Six of these hold an electronics deck above the steel base plate of a small indoor robot.

- The base plate's upper face and the deck's underside are 91 mm apart and must stay parallel.
- Both sheets are 4 mm thick, with 6.6 mm holes for M6 × 14 cap screws, driven from below and from above.
- Two suspension springs push the deck upward with up to 143 N each, so the posts pull as well as carry. Count on one post taking all of it.
- Dry indoor air.
- 900 pieces a year.

The load is small and mostly tension, so plain round bar does. I take 12 mm 6061-T6, faced to 91 mm in the lathe; the facing sets the deck's height and keeps it parallel.

Each end has an M6 thread 12 mm deep with the core hole 3 mm deeper. A 14 mm screw through a 4 mm sheet enters 10 mm, so it clamps before it bottoms.

Round the thread 3 mm of wall remains. That ring is 85 mm², and 286 N on a single post gives 3.4 MPa. Both ends are alike, so the fitter cannot turn a post the wrong way.

CAD program (FreeCAD, mm):

```python
"""Deck post."""

import math
import FreeCAD as App
import Part
from FreeCAD import Vector

PITCH = {2: 0.4, 2.5: 0.45, 3: 0.5, 4: 0.7, 5: 0.8, 6: 1, 8: 1.25}
SHELF = 74
DECK_Z = 165


def rod(d, z0, z1):
    return Part.makeCylinder(d / 2, abs(z1 - z0), Vector(0, 0, min(z0, z1)))


def tap(part, m, z0, z1):
    """Blind threads from z0 to z1, with the core hole three pitches deeper."""
    part = part.cut(rod(m, z0, z1))
    return part.cut(rod(m - PITCH[m], z0, z1 + math.copysign(3 * PITCH[m], z1 - z0)))


def make_deck_post():
    length = DECK_Z - SHELF
    part = rod(12, 0, length)
    part = tap(part, 6, 0, 12)
    part = tap(part, 6, length, length - 12)
    return part


result = make_deck_post()
Part.show(result)
```
